Close a greased gearbox and carry its motor. Datum: output shaft axis on the parting face; x across, y toward the motor, z outward.

The case rim is 100 mm wide from y -50 to 46, then tapers to 40 wide at y 71. It has M4 threads at (±42, -42) and (±33, 47), and 4 mm dowels at (44, 24) and (-30, -43). The output bearing, 8 x 16 x 5 with an 18 x 1.1 flange, enters from inside and must line up with its twin in the case.

The motor sits outside at (0, 51): pilot 12 mm, 2 high, four M4 threads on a 30 mm circle at 45 degrees. Inside, an 87 mm gear turns on the output axis, 2 mm from the parting face. Outside, a joint turns 5.1 mm from it. The bearing takes 90 N from the teeth. Field dust. One a year.

Bearing and motor must keep their 51 mm centres, so both locate in the same plate. I cut it from 5 mm 6061 by laser; milling the outline would gain nothing. The seat, 16.01 mm, the 12 mm pilot and the dowel holes are then reamed in one holding on the mill. The dowel holes are held to a position of 0.02 mm, so that the shaft's two bearings line up.

5 mm takes the bearing's 3.9 mm body in full and ends short of the joint outside. The gear sweeps over the two lower motor screws with 2 mm to spare, and an M4 button head is 2.2 mm high, so all four holes are countersunk on the inside. The bearing seat has its lead-in inside and the motor pilot outside, each where its mate enters. Four 4.5 mm holes take the case screws.

The part in build123d (millimetres):

```python
"""Gearbox lid."""

from collections import namedtuple
from functools import cache
from math import sqrt
from build123d import *

X, Y, Z = Vector(1, 0, 0), Vector(0, 1, 0), Vector(0, 0, 1)
ON_FLOOR = (Align.CENTER, Align.CENTER, Align.MIN)
PITCH = {2: 0.4, 3: 0.5, 4: 0.7, 5: 0.8, 6: 1, 8: 1.25}
CLEAR = {2: 2.4, 3: 3.4, 4: 4.5, 5: 5.5, 6: 6.6}
LEAD_IN = 0.4
FRAME_HALF = 50
SPUR_MODULE = 1
PINION_TEETH = 17
WHEEL_TEETH = 85
GEAR_CENTRES = SPUR_MODULE * (PINION_TEETH + WHEEL_TEETH) / 2
CASE_WALL = 5
CASE_OUTLINE = [(-FRAME_HALF, -50), (FRAME_HALF, -50), (FRAME_HALF, 46), (20, 71), (-20, 71), (-FRAME_HALF, 46)]
CASE_CORNER = 5
LID_SCREWS = [(-42, -42), (42, -42), (33, 47), (-33, 47)]
LID_DOWELS = [(44, 24), (-30, -43)]
MOTOR_BOLTS = 30
MOTOR_PILOT = 12
SEAT_D = 16
SEAT_FIT = 0.01
SEAT_BORE = SEAT_D + SEAT_FIT
Drilling = namedtuple("Drilling", "at way d depth kind leads", defaults=[0])


def aim(at, z, x=None):
    """The place at a point whose z axis, and as nearly as can be whose x axis, point the given ways."""
    z = Vector(z).normalized()
    x = Vector(x) if x is not None else (Y if abs(z.X) > 0.9 else X)
    return Location(Plane(Vector(at), x - z * x.dot(z), z))


def square(pitch_circle):
    """Four holes at 45 degrees on a pitch circle."""
    half = pitch_circle / 2 / sqrt(2)
    return [(half, half), (-half, half), (-half, -half), (half, -half)]


def core(d):
    return round(d - PITCH[d], 1)


def lead_in(at, way, d):
    """Chamfers the mouth of a bore that goes in that way."""
    with Locations(aim(at, way)):
        Cone(d / 2 + LEAD_IN, d / 2 - LEAD_IN, 2 * LEAD_IN, align=ON_FLOOR, mode=Mode.SUBTRACT)


def mouths(hole):
    """Place and way in of each lead-in."""
    return [(Vector(hole.at), hole.way), (Vector(hole.at) + hole.way * hole.depth, -hole.way)][:hole.leads]


def drill(holes):
    """Cuts drilled, reamed and tapped holes into the piece that is being built."""
    for hole in holes:
        with Locations(aim(hole.at, hole.way)):
            Cylinder(hole.d / 2, hole.depth, align=ON_FLOOR, mode=Mode.SUBTRACT)
            if hole.kind == "tapped":
                Cylinder(core(hole.d) / 2, hole.depth + 2 * PITCH[hole.d], align=ON_FLOOR, mode=Mode.SUBTRACT)
            if hole.kind == "sunk":  # ISO 10642 M4
                Cone(4.5, hole.d / 2, 4.5 - hole.d / 2, align=ON_FLOOR, mode=Mode.SUBTRACT)
        for at, way in mouths(hole):
            lead_in(at, way, hole.d)


def outline(points, plane=Plane.XY, corner=0, holes=(), windows=()):
    """A polygon with rounded corners, round holes (x, y, d) and windows (points, corner radius)."""
    with BuildSketch(plane) as sketch:
        for k, (loop, radius) in enumerate([(points, corner), *windows]):
            with BuildSketch(mode=Mode.SUBTRACT if k else Mode.ADD) as shape:
                with BuildLine():
                    Polyline(*loop, close=True)
                make_face()
                if radius:
                    fillet(shape.vertices(), radius)
        for x, y, d in holes:
            with Locations((x, y)):
                Circle(d / 2, mode=Mode.SUBTRACT)
    return sketch.sketch


DOWEL_D, DOWEL_PLAY = 4, 0.03
LID_SEATS = [Drilling((0, 0, 0), Z, SEAT_BORE, CASE_WALL, "reamed", 1), *[Drilling((x, y, 0), Z, DOWEL_D + DOWEL_PLAY, CASE_WALL, "reamed", 1) for x, y in LID_DOWELS]]
LID_PILOT = Drilling((0, GEAR_CENTRES, CASE_WALL), -Z, MOTOR_PILOT, CASE_WALL, "reamed", 1)
LID_HOLES = [
    *[Drilling((x, y, 0), Z, CLEAR[4], CASE_WALL, "through") for x, y in LID_SCREWS],
    *[Drilling((x, GEAR_CENTRES + y, 0), Z, CLEAR[4], CASE_WALL, "sunk") for x, y in square(MOTOR_BOLTS)],
]


@cache
def make_gearbox_lid():
    with BuildPart() as lid:
        extrude(outline(CASE_OUTLINE, corner=CASE_CORNER), CASE_WALL, dir=Z)
        drill([*LID_SEATS, LID_PILOT, *LID_HOLES])
    return lid.part


result = make_gearbox_lid()
```
